Oil at 207 bar has to cross from an iron carriage into the hollow shaft clamped in it, without leaking at the joint between them. Your part bridges that joint. It is pushed in by hand, and must refuse to go home if the two holes are out of line.

Measure along the hole from the shaft's axis. A 10 mm bore starts at a shoulder at 19 mm, with a 6 mm passage beyond. It runs through the shaft's surface at 31.5 mm and on through the carriage to 55 mm. Lead-ins widen it to 11.2 mm at 30.5 and 55 mm. A plate closes the outer end at a slant, leaving room for a square-ended piece 38.4 mm long.

Flow is at most 1 l/min of mineral oil, 20 to 50 °C. We need 40 a year.

A stiff tube with a seal at each end answers both demands: it closes the joint, and it cannot enter the shaft unless the holes line up.

It is 9.95 mm in diameter and 38 mm long, so the shoulder and the plate keep it in without a fastener. Two grooves, 26 mm apart, put one 7.5 x 1.5 O-ring in the shaft and one in the carriage. The grooves are 7.6 mm in diameter and squeeze the rings by 20% in the 10 mm bore.

The 4 mm passage keeps the oil near 1.3 m/s. Under the grooves 1.8 mm of wall remains, and 207 bar stresses it to about 37 MPa. Plain free-cutting steel is enough, turned, grooved and drilled in one chucking. The ends have 0.5 mm chamfers to help it in.

The model, in OpenSCAD:

```openscad
// Feed tube. Seals the way from carriage to shaft, and goes home only when their holes are in line.
// The origin is the tube's middle, 38 mm from the shaft's axis when the tube is home; z runs along the hole.

$fn = 96;

eps = 0.01;

LEAD_IN = 1;
TUBE_D = 10;
TUBE_PLAY = 0.05;
TUBE_BORE = 4;
TUBE_L = 38;
// O-rings 7.5 x 1.5
TUBE_GROOVE_D = 7.6;
TUBE_GROOVE_W = 2;
TUBE_GROOVE_PITCH = 26;

function row(pitch, count = 2) = [for (k = [0 : count - 1]) (k - (count - 1) / 2) * pitch];

module chamfered_cylinder(r, h, c) {
    rotate_extrude()
        polygon([
            [0, -h / 2],
            [r - c, -h / 2],
            [r, -h / 2 + c],
            [r, h / 2 - c],
            [r - c, h / 2],
            [0, h / 2]
        ]);
}

module groove() {
    difference() {
        cylinder(d = TUBE_D + 1, h = TUBE_GROOVE_W, center = true);
        cylinder(d = TUBE_GROOVE_D, h = TUBE_GROOVE_W + 2 * eps, center = true);
    }
}

difference() {
    chamfered_cylinder((TUBE_D - TUBE_PLAY) / 2, TUBE_L, LEAD_IN / 2);
    for (z = row(TUBE_GROOVE_PITCH))
        translate([0, 0, z]) groove();
    cylinder(d = TUBE_BORE, h = TUBE_L + 2 * eps, center = true);
}
```
